Right side member of a 1U rack drawer, 2,000 a year. Datum: centreline x, ear front y, underside z.

- Rack: M6 at x 232.55, z 5.9, 21.8, 37.7.
- Guide rail on your outer face, which may reach x 219: M3 at y 440, 550, z 21.8.
- Screen slide: back at x 216.5, z 4.3 to 39.3; M3 at y 77.5, 240.5, 440, z 21.8.
- Keyboard slide: back at z 2.5, x 172 to 199; M3 at x 185.5, y 14, 70, 130, 300, 490.
- Strike inside: M3 at y 14.5, z 14 and y 8.5, z 8.7. A 5 mm pin enters at y 12.5, z 31.5, or 2.5 higher.
- Cover on z 42.4: M3 at (184, 483), (205.5, 483), (209, 642.5).
- Case: M4 earth stud at y 625, z 21.8; it bonds your frame to the case.
- Screen latch: springs outward 3 from x 205.5, z 40 to 43; must catch at y 14.
- Keyboard spring: x 150 to 160, z 0.5 to 4.5; must catch at y 6.

Leaning hands: 50 N, 442 ahead of the ear.

The hard case is 50 N acting 448 mm ahead of the floor leg: 22 N m into one thin member. I estimate about 395 MPa at the leg's front corner. 2 mm S355 yields at 355 and would miss this load by 11%, so the sheet is 2 mm S460MC, which yields at 460, 16% above the estimate, and takes the same 1.6 mm bends. It is turret-punched, folded, brushed and powder-coated. The earth stud is welded into its hole before coating, since that sheet is too hard to press it into, and its thread is masked. The weld is on the outside and ground flush, because the case lies against the inner face.

One blank gives the wall, ear, top lip and floor leg. The lip starts at y 9 and the leg at y 6, and the ear's bend stops short of both, so the three folds don't run into each other. The leg reaches in to x 173 under the keyboard slide. A tab carries on to x 148, and its front edge at y 6 is the keyboard's keeper.

The lip is 13 mm wide and passes 1.1 mm above the screen slide. A notch 4 deep and 5 long in its front end takes the latch. The pin's slot is 7.5 mm wide and longer upward. The slide and strike screws are countersunk, so the outside stays flush.

The part in CadQuery (millimetres):

```python
"""Right frame."""

import cadquery as cq

UP = (0, 0, 1)
DOWN = (0, 0, -1)
RIGHT = (1, 0, 0)
LEFT = (-1, 0, 0)
BACK = (0, 1, 0)

THIN = 1.2
M3 = 3
CLEAR = 3.4
SINK = 5
EDGE_BREAK = 0.2
HEIGHT = 43.6
MID = HEIGHT / 2
RACK_X, RACK_PITCH, RACK_SLOT = 232.55, 15.875, (9, 6.6)
EAR_X, EAR_ROOT = 240, 223
FRAME_X, FRAME_LOW, FRAME_TOP, FRAME_END = 218.5, 0.5, HEIGHT - THIN, 648
FRAME_THICK, FRAME_BEND = 2, 1.6  # S460MC
INSIDE_X = FRAME_X - FRAME_THICK
LIP_X, LIP_Y, COVER_SCREW_Y = 205.5, 9, 483
LIP_NOTCH, LIP_TAB_X = (4, 5), 180
LEG_X, LEG_Y, KEEPER_X, KEEPER_END = 173, (6, 538), 148, 30
RAIL_HOLES = (440, 550)
SCREEN_OUTER_Y = (77.5, 240.5, RAIL_HOLES[0])
TRAY_SLIDE_X = 185.5
TRAY_OUTER_Y = (14, 70, 130, 300, 490)
LID_Z = 19.5
PIN_Y = 12.5
PIN_Z = 12
PIN_D = 5
PIN_RISE = 1.5
STRIKE_SCREWS = [(14.5, 14), (8.5, 8.7)]
WALL_SCREWS = [(y, MID) for y in SCREEN_OUTER_Y[:2]]
RAIL_SCREWS = [(y, MID) for y in RAIL_HOLES]
LEG_SCREWS = [(y, TRAY_SLIDE_X) for y in TRAY_OUTER_Y]
LIP_SCREWS = [(LIP_TAB_X + 4, COVER_SCREW_Y), (LIP_X, COVER_SCREW_Y), (209, 642.5)]


def block(x0, x1, y0, y1, z0, z1):
    return cq.Workplane(origin=(x0, y0, z0)).box(x1 - x0, y1 - y0, z1 - z0, centered=False)


def fold(corner, along, normal, wide, tall, length):
    """Sheet bent at a right angle; its legs run from the outer corner along the local x and y axes."""
    outer = FRAME_BEND + FRAME_THICK
    return (
        cq.Workplane(cq.Plane(corner, along, normal))
        .moveTo(wide, 0)
        .lineTo(outer, 0)
        .tangentArcPoint((0, outer), relative=False)
        .lineTo(0, tall)
        .lineTo(FRAME_THICK, tall)
        .lineTo(FRAME_THICK, outer)
        .tangentArcPoint((outer, FRAME_THICK), relative=False)
        .lineTo(wide, FRAME_THICK)
        .close()
        .extrude(length)
    )


def break_edges(sheet, size):
    """Chamfers a panel's openings and outline, as the deburring brushes leave them."""
    openings = [
        edge
        for face in sheet.faces().vals()
        for wire in face.innerWires()
        for edge in wire.Edges()
        if len(edge.Vertices()) == 2
    ]
    normals = {}
    for face in sheet.faces().vals():
        for edge in face.Edges():
            normals.setdefault(edge, []).append(face.normalAt(edge.positionAt(0.5)).normalized())

    wedges = []
    for edge, pair in normals.items():
        a, b = pair[0], pair[-1]
        creased = a.dot(b) < 0.9
        if creased and edge.Length() > FRAME_THICK + 0.1 and len(edge.Vertices()) == 2 and edge not in openings:
            middle = edge.positionAt(0.5)
            section = cq.Wire.makePolygon(
                [middle + way * size for way in (a + b, a - b * 2, b - a * 2)], close=True
            )
            wedges.append(cq.Solid.sweep(section, [], edge))

    panel = sheet.newObject(openings).chamfer(size)
    return cq.Workplane(obj=panel.val().cut(*wedges).clean())


corner, lip = FRAME_THICK + FRAME_BEND, (FRAME_TOP - FRAME_THICK, FRAME_TOP)
low, top = FRAME_LOW + corner, FRAME_TOP - corner

# wall and lip
frame = fold((FRAME_X, LIP_Y, FRAME_TOP), DOWN, BACK, FRAME_TOP - low, FRAME_X - LIP_X, FRAME_END - LIP_Y)
frame = frame.cut(block(LIP_X, LIP_X + LIP_NOTCH[0], LIP_Y, LIP_Y + LIP_NOTCH[1], *lip))  # traps the tip of the screen's latch
frame = frame.union(block(LIP_TAB_X, LIP_X, COVER_SCREW_Y - 8, COVER_SCREW_Y + 8, *lip))

# leg
frame = frame.union(
    fold((FRAME_X, LEG_Y[0], FRAME_LOW), LEFT, BACK, FRAME_X - LEG_X, MID - FRAME_LOW, LEG_Y[1] - LEG_Y[0])
)
frame = frame.union(
    block(KEEPER_X, LEG_X, LEG_Y[0], KEEPER_END, FRAME_LOW, FRAME_LOW + FRAME_THICK)
)  # the tray's spring drops in front of this keeper

# rack ear
frame = frame.union(fold((INSIDE_X, 0, low), RIGHT, UP, EAR_X - INSIDE_X, LIP_Y, top - low))
ear = (
    cq.Workplane("XZ", origin=((EAR_ROOT + EAR_X) / 2, 0, MID))
    .rect(EAR_X - EAR_ROOT, HEIGHT)
    .extrude(-FRAME_THICK)
    .edges("|Y")
    .chamfer(1.5)
)
slots = (
    cq.Workplane("XZ", origin=(RACK_X, 0, MID))
    .rarray(1, RACK_PITCH, 1, 3)
    .slot2D(*RACK_SLOT)
    .extrude(-FRAME_THICK)
)
frame = frame.union(ear).cut(slots)

# screw holes
side = cq.Workplane("YZ", origin=(FRAME_X, 0, 0))
below = cq.Workplane("YX", origin=(0, 0, FRAME_LOW))
above = cq.Workplane("XY", origin=(0, 0, HEIGHT))
frame = frame.copyWorkplane(side).pushPoints(STRIKE_SCREWS + WALL_SCREWS).cskHole(CLEAR, SINK, 90, depth=3)
frame = frame.copyWorkplane(below).pushPoints(LEG_SCREWS).cskHole(CLEAR, SINK, 90, depth=3)
frame = frame.copyWorkplane(side).pushPoints(RAIL_SCREWS).hole(CLEAR, 5)
frame = frame.copyWorkplane(above).pushPoints(LIP_SCREWS).hole(M3, 5)
frame = frame.copyWorkplane(side).pushPoints([(625, MID), (SCREEN_OUTER_Y[0] - 10.5, MID)]).hole(4, 5)  # the earth stud is welded into the first

# longer upward, so that the lock pin goes in though the lid is left a little high
pin_wide = PIN_D + 2.5
pin_slot = (
    cq.Workplane("YZ", origin=(INSIDE_X, PIN_Y, LID_Z + PIN_Z + PIN_RISE / 2))
    .slot2D(PIN_RISE + pin_wide, pin_wide, 90)
    .extrude(FRAME_THICK)
)
frame = frame.cut(pin_slot)

result = break_edges(frame, EDGE_BREAK)
```
